A fitter puts this piece on the wall first, then hangs a closed air curtain on it single-handed. The body weighs 120 N, with its centre of mass at most 117 mm from the wall.

Datum: x from mid-length, y up from the body's lower edge, z from the wall. The body's back is 0.8 mm sheet at z = 16. It has windows 34 mm wide at x = ±85 and ±416, from y = 174.6 to 191.6; their upper edges carry the weight. Inside the body there is room up to z = 30. M5 bolts come from the front at the same four x positions, y = 52, and reach to z = 6.8.

Screw heads stand up to 3.5 mm behind the body, the outermost beginning at x = ±440. The body's front covers y = 0 to 210, and the piece should stay hidden behind it. Walls take M10 anchors, and drilled holes wander by several millimetres. Indoor use; 8,000 a year.

The body's back must stand 16 mm off the wall, so I bend a hat section from 1.5 mm galvanised steel. The web lies on the wall and two rails carry the body. The 14.5 mm between web and body takes anchor heads and the body's own screw heads. At 870 mm the plate ends 5 mm short of the outermost heads.

The four hooks are lanced from the upper rail, 30 mm wide and rising at 35°. The body's weight slides it down the ramps and against the rail. If two hooks carry everything, each takes 60 N, or 105 N square to the ramp. At 4 mm from the crease that gives 420 / 11.25 = 37 MPa.

Eight slots of 24 × 18 mm let M10 anchors sit up to 7 mm off to either side, or 4 mm up or down. Slots 11 mm high would give only 0.5 mm up and down, so an anchor 3 mm too high or too low would miss its slot by 2.5 mm. The anchor heads need 30 mm washers: with an anchor 4 mm too high or too low, these still lap the slot's far edge by 15 - 4 - 9 = 2 mm. The lower rail has 6.4 mm holes for M5 self-clinching nuts, so the fitter needs no spanner behind it. Turret punching, lancing and a brake make it without a special die.

The model, in FreeCAD:

```python
"""Wall plate."""

import FreeCAD as App
import Part
from FreeCAD import Vector
from math import cos, radians, sin, tan

BACK = 16
PLATE_LENGTH, PLATE_SHEET, PLATE_Y = 870, 1.5, (40, 66, 174, 210)
ANCHORS, ANCHOR_SLOT = [(x, y) for x in (-390, -110, 110, 390) for y in (92, 146)], (24, 18)  # for M10 anchors with 30 mm washers
MOUNT_X = (-416, -85, 85, 416)
HOOK_Y = 188
HOOK_W = 30
HOOK_L = 14
HOOK_RISE = 35
LOCK_Y = 52
CLINCH_HOLE = 6.4  # for M5 self-clinching nuts


def polar(r, angle, center):
    return center + Vector(0, r * cos(radians(angle)), r * sin(radians(angle)))


def folded_plate():
    """The bent sheet: two rails at the back and a web between them."""
    (a, b, c, d), t, h = PLATE_Y, PLATE_SHEET, PLATE_SHEET / 2
    points = [
        (a, BACK), (b + h, BACK), (b + h, t), (c - h, t), (c - h, BACK), (d, BACK),
        (d, BACK - t), (c + h, BACK - t), (c + h, 0), (b - h, 0), (b - h, BACK - t), (a, BACK - t),
    ]
    profile = Part.makePolygon([Vector(-PLATE_LENGTH / 2, y, z) for y, z in points + points[:1]])
    body = Part.Face(profile).extrude(Vector(PLATE_LENGTH, 0, 0))

    def bends(heights):
        return [
            e for e in body.Edges
            if e.Length > PLATE_LENGTH - 1
            and b - 2 * t < e.CenterOfMass.y < c + 2 * t
            and any(abs(e.CenterOfMass.z - z) < 0.01 for z in heights)
        ]

    body = body.makeFillet(t, bends((t, BACK - t)))
    return body.makeFillet(2 * t, bends((0, BACK)))


def lanced_hook():
    """A short foot in the rail, a bend and the ramp."""
    h = PLATE_SHEET / 2
    inner, outer = PLATE_SHEET - h, PLATE_SHEET + h
    side = -HOOK_W / 2
    center = Vector(side, -PLATE_SHEET * tan(radians(HOOK_RISE / 2)), PLATE_SHEET)
    tip = polar(HOOK_L, HOOK_RISE, Vector(side, 0, 0))
    start, middle, end = -90, -90 + HOOK_RISE / 2, -90 + HOOK_RISE
    outer_bend = [polar(outer, angle, center) for angle in (start, middle, end)]
    inner_bend = [polar(inner, angle, center) for angle in (end, middle, start)]
    ramp = Part.makePolygon([outer_bend[2], polar(h, end, tip), polar(-h, end, tip), inner_bend[0]])
    foot = Part.makePolygon([inner_bend[2], Vector(side, -1, h), Vector(side, -1, -h), outer_bend[0]])
    profile = Part.Wire(
        [Part.Arc(*outer_bend).toShape()]
        + ramp.Edges
        + [Part.Arc(*inner_bend).toShape()]
        + foot.Edges
    )
    return Part.Face(profile).extrude(Vector(HOOK_W, 0, 0))


def anchor_slot():
    length, width = ANCHOR_SLOT
    r, s = width / 2, (length - width) / 2
    profile = Part.Wire([
        Part.LineSegment(Vector(-s, -r, 0), Vector(s, -r, 0)).toShape(),
        Part.Arc(Vector(s, -r, 0), Vector(s + r, 0, 0), Vector(s, r, 0)).toShape(),
        Part.LineSegment(Vector(s, r, 0), Vector(-s, r, 0)).toShape(),
        Part.Arc(Vector(-s, r, 0), Vector(-s - r, 0, 0), Vector(-s, -r, 0)).toShape(),
    ])
    return Part.Face(profile).extrude(Vector(0, 0, PLATE_SHEET))


plate = folded_plate()
for x in MOUNT_X:
    plate = plate.cut(Part.makeCylinder(CLINCH_HOLE / 2, 5, Vector(x, LOCK_Y, BACK - 2.5)))
slot = anchor_slot()
for x, y in ANCHORS:
    plate = plate.cut(slot.translated(Vector(x, y, 0)))

hook = lanced_hook()
window = Part.makeBox(HOOK_W, HOOK_L, PLATE_SHEET, Vector(-HOOK_W / 2, 0, -PLATE_SHEET / 2))
for x in MOUNT_X:  # lanced hooks: their ramps draw the body to the rail
    place = Vector(x, HOOK_Y, BACK - PLATE_SHEET / 2)
    plate = plate.cut(window.translated(place)).fuse(hook.translated(place))

result = plate.removeSplitter()
Part.show(result)
```
